In the inlet valve of a hand-pumped dispenser, a loose ball rises to let liquid in and falls back to shut. Design the piece above the ball that keeps it in the valve and limits its lift to about 1 mm, without blocking the flow.

Datum is the upper end of the valve body, which lands on a flat floor; nothing may stand above it. The body's bore is 6.3 mm across at the mouth, 6.1 mm from 0.5 to 2.5 mm down, then narrows slowly. The ball is 4.76 mm across, and when shut its top lies 3.54 mm down. Above the datum, liquid leaves by a central passage of 2.5 mm.

Suction can push the ball up with 1 bar at most. The piece must stay put through 15 to 40 °C in water, ethanol, bleach and hydrochloric acid, up to concentrated, and through steam at 121 °C. Quantity: 20,000 a year.

A plain ring would hold the ball in, but the rising ball would plug it. So a bar crosses the ring, flush with its lower face. The ball meets the bar first and, when centred, stays about 0.8 mm from the edge of the 4.2 mm bore.

The ring is 2.5 mm high, which sets the lift at 3.54 - 2.5 = 1.04 mm. The bar is 1.2 mm wide and leaves 8.9 mm² open beside it, against 4.9 mm² in the passage above. It is only 1.5 mm high, so 1 mm remains over it for both streams to reach that passage.

Suction of 1 bar on the ball's 17.8 mm² is 1.8 N. Across the 4.2 mm span that bends the bar to about 4 MPa, little for ETFE, which also bears the reagents and steam.

The outside is 6.2 mm, 0.1 mm tight in the body. The piece is injection moulded, and the core passes on both sides of the bar.

The part in OpenSCAD (millimetres):

```openscad
// Ball spacer. Pressed into the inlet body; its bar keeps the ball in and limits its lift.
// z = 0 is its lower face, 2.5 mm below the datum; z points up.

$fn = 96;

SPACER_D = 6.2;
SPACER_H = 2.5;
SPACER_BORE = 4.2;
BAR_W = 1.2;
BAR_H = 1.5;
eps = 0.01;

module plain_tube(outside, bore, length) {
    difference() {
        cylinder(d = outside, h = length);
        translate([0, 0, -eps])
            cylinder(d = bore, h = length + 2 * eps);
    }
}

union() {
    plain_tube(SPACER_D, SPACER_BORE, SPACER_H);
    translate([-(SPACER_D - 1) / 2, -BAR_W / 2, 0])
        cube([SPACER_D - 1, BAR_W, BAR_H]);
}
```
